Two of these stand on the base of a wheel truing stand, and each carries a rocking upright. Take the wheel-side face as x = 0, with x outward, and the base's top as z = 0. The upright pivots on a 3/8 in bolt at x = 23.5, z = 132.4 mm; with bushes and shims it is 41.4 mm wide, and it hangs to z = 16 mm. Fully open, the upright must come to rest against a face at x = 4 mm, about 96 mm up. A 12.7 mm shaft crosses along x at z = 32.8 mm, moves 1.7 mm up and down, and bears on the wheel-side face through a 23.8 mm thrust washer. The pivot load is 2,000 N outward. The base gives 69 mm along x and 76 mm across. The yearly need is 4,800.

The upright needs support at both ends of its bolt, a face to stop against and free space outward. A channel open to the outside gives all three. It is mild steel S235, 4 mm thick, so its web is the stop at x = 4 mm. At 4,800 a year a simple U die pays: a laser-cut blank is bent in one stroke, with inside radii of one thickness.

The channel is 49.44 mm wide outside and 41.44 mm inside. It is 148 mm high and tapers from 67.5 mm deep at the foot to 39 mm at the top, because the bending moment grows downward. At the foot, 2,000 N × 132 mm gives about 33 N/mm².

The shaft slot is 13.4 × 17 mm. It leaves 4.3 mm of vertical freedom and still backs the thrust washer all round. The 9.55 mm bolt holes are reamed in line after welding, since welding would pull them out of line.

The model, in FreeCAD:

```python
"""Tower."""

import math

import FreeCAD as App
import Part
from FreeCAD import Vector

THICK = 4
BASE_H = 38.1
TOWER_X, TOWER_H, TOWER_FOOT, TOWER_TOP = 53.5, 148, 67.5, 39
PIVOT_X, PIVOT_Z, BOLT_HOLE = 77, 170.5, 9.55  # reamed 0.376 in
SLOT_W, SLOT_L = 13.4, 17  # the main shaft rises and falls with the barrel nuts
LEAN = 1.5
UPRIGHT_W = 38
FOOT_X = 15.5
FOOT_Z = -100
FLANGE_T = 1.2
SHIM_T, SHIM_PLAY = 0.5, 0.04  # DIN 988, picked to fill the tower; the lock nut takes up the rest and nips the bushes' flanges
TOWER_W = UPRIGHT_W + 2 * (FLANGE_T + SHIM_T + THICK) + SHIM_PLAY
SHAFT_Z = PIVOT_Z + FOOT_X * math.sin(math.radians(LEAN)) + FOOT_Z * math.cos(math.radians(LEAN))


def fillet_at(shape, radius, points):
    """Fillet the straight edges whose midpoints are given."""
    edges = [e for e in shape.Edges if any(e.CenterOfMass.distanceToPoint(p) < 0.001 for p in points)]
    return shape.makeFillet(radius, edges)


def channel(width, depth, t, height):
    """A bent U section: the web's outer face on x = 0, the flanges toward +x."""
    y = width / 2
    inside = Part.makeBox(depth, width - 2 * t, height, Vector(t, t - y, 0))
    inside = fillet_at(inside, t, [Vector(t, t - y, height / 2), Vector(t, y - t, height / 2)])
    outside = Part.makeBox(depth, width, height, Vector(0, -y, 0))
    outside = fillet_at(outside, 2 * t, [Vector(0, -y, height / 2), Vector(0, y, height / 2)])
    return outside.cut(inside)


outline = [(0, 0), (TOWER_FOOT, 0), (TOWER_TOP, TOWER_H), (0, TOWER_H), (0, 0)]
side = Part.Face(Part.makePolygon([Vector(x, -TOWER_W, z) for x, z in outline]))
side = side.extrude(Vector(0, 2 * TOWER_W, 0))
side = fillet_at(side, 15, [Vector(TOWER_TOP, 0, TOWER_H)])
bolt_hole = Part.makeCylinder(
    BOLT_HOLE / 2,
    2 * TOWER_W,
    Vector(PIVOT_X - TOWER_X, -TOWER_W, PIVOT_Z - BASE_H),
    Vector(0, 1, 0),
)
side = side.cut(bolt_hole)

slot_z = SHAFT_Z - BASE_H
r = SLOT_W / 2
low, high = slot_z - (SLOT_L - SLOT_W) / 2, slot_z + (SLOT_L - SLOT_W) / 2
shaft_slot = Part.Face(
    Part.Wire(
        [
            Part.LineSegment(Vector(0, r, low), Vector(0, r, high)).toShape(),
            Part.Arc(Vector(0, r, high), Vector(0, 0, high + r), Vector(0, -r, high)).toShape(),
            Part.LineSegment(Vector(0, -r, high), Vector(0, -r, low)).toShape(),
            Part.Arc(Vector(0, -r, low), Vector(0, 0, low - r), Vector(0, r, low)).toShape(),
        ]
    )
).extrude(Vector(THICK, 0, 0))

tower = channel(TOWER_W, TOWER_FOOT, THICK, TOWER_H).common(side).cut(shaft_slot)

result = tower.removeSplitter()
Part.show(result)
```
